To clean a rotary evaporator, the user unscrews one hand-turned ring and draws the glass vapour tube out with it; the same ring carries a threaded remover that pushes a stuck flask off the tube. With the end of the drive's steel sleeve as zero and the flask's side positive, the sleeve has a 28 x 1 outside thread back to -11 mm, where a fixed cover 90 mm across begins; a slit bush 25 mm across must be pressed at 3 mm; the tube is 20 mm thick with a 21.6 mm bead that has to pass through the ring, and thickens to 24 mm at 16 mm and to a 31 mm collar at 22 mm; the remover, with a 35 x 2 inside thread, lies from -1.5 to 18 mm; and the flask's rim is at 27 mm. It is tightened by hand with 1.5 N m, turns at up to 250 rpm, and meets steam from a 90 °C bath and drips of acetone and ethanol, in a run of 1,000 a year.

Two threads, a seat and a hand grip in one ring call for moulding. PP-GF30 stands both solvents and the steam, and the glass fibre stiffens the threads. The core of the inner thread unscrews, and two slides form the grip and the outer thread.

The grip has twelve sides and is 48 mm across its flats, so 1.5 N m takes about 31 N on each side. It starts 1.5 mm from the fixed cover. A groove 4 mm wide and 5 mm deep is cored into its back, because a solid grip would sink as it cools.

The seat is a 3 mm web that presses the bush 3 mm beyond the sleeve's end, so the ring never bottoms on the sleeve. Its hole is 22.2 mm, so the 21.6 mm bead passes. The ring ends at 15 mm; unscrewed by 7 mm, it meets the tube's 31 mm collar, which its 28 mm mouth cannot pass, and draws the tube out with it.

Beyond the web the bore opens to about 28 mm to let the tube's 24 mm part in, and the 35 x 2 thread outside carries the remover.

The part in OpenSCAD (millimetres):

```openscad
// Retainer. The end of the drive's sleeve lies at z = 58, and z rises toward the flask.

$fn = 96;

SLEEVE_THREAD = [28, 1];
BEAD_H = 0.8;
RETAINER_Z = 48.5;
RETAINER_SEAT = 61;
RETAINER_END = 73;
RETAINER_R = 25;
RETAINER_THREAD = [35, 2];
REMOVER_Z = 56.5;
TUBE_R = 10;

SIDES = 12;
TAPER = 1;
eps = 0.01;

inside = SLEEVE_THREAD[0] / 2;
outside = RETAINER_THREAD[0] / 2;
lip = TUBE_R + BEAD_H + 0.3;

// An (r, z) outline revolved about z.
module turned(points) {
    rotate_extrude() polygon(points);
}

// All that lies between an open profile and the axis.
module filled(profile) {
    turned(concat([[0, profile[0][1]]], profile, [[0, profile[len(profile) - 1][1]]]));
}

// A regular prism whose flats lean inwards by the taper angle.
module tapered_prism(r, sides, h, taper) {
    cylinder(r1 = r, r2 = r - h * tan(taper) / cos(180 / sides), h = h, $fn = sides);
}

module retainer() {
    difference() {
        union() {
            translate([0, 0, RETAINER_Z])
                tapered_prism(RETAINER_R, SIDES, REMOVER_Z - RETAINER_Z, TAPER);
            translate([0, 0, REMOVER_Z - eps])
                cylinder(r = outside, h = RETAINER_END - REMOVER_Z + eps);
        }
        filled([
            [inside, RETAINER_Z - eps],
            [inside, RETAINER_SEAT],
            [lip, RETAINER_SEAT],
            [lip + 0.1, RETAINER_SEAT + 3],
            [13.8, RETAINER_SEAT + 3],
            [14, RETAINER_END],
            [14, RETAINER_END + eps]
        ]);
        turned([
            [outside, RETAINER_Z - eps],
            [RETAINER_R - 3.5, RETAINER_Z - eps],
            [RETAINER_R - 3.5, RETAINER_Z],
            [RETAINER_R - 3.7, REMOVER_Z - 3],
            [outside + 0.2, REMOVER_Z - 3],
            [outside, RETAINER_Z]
        ]);
    }
}

retainer();
```
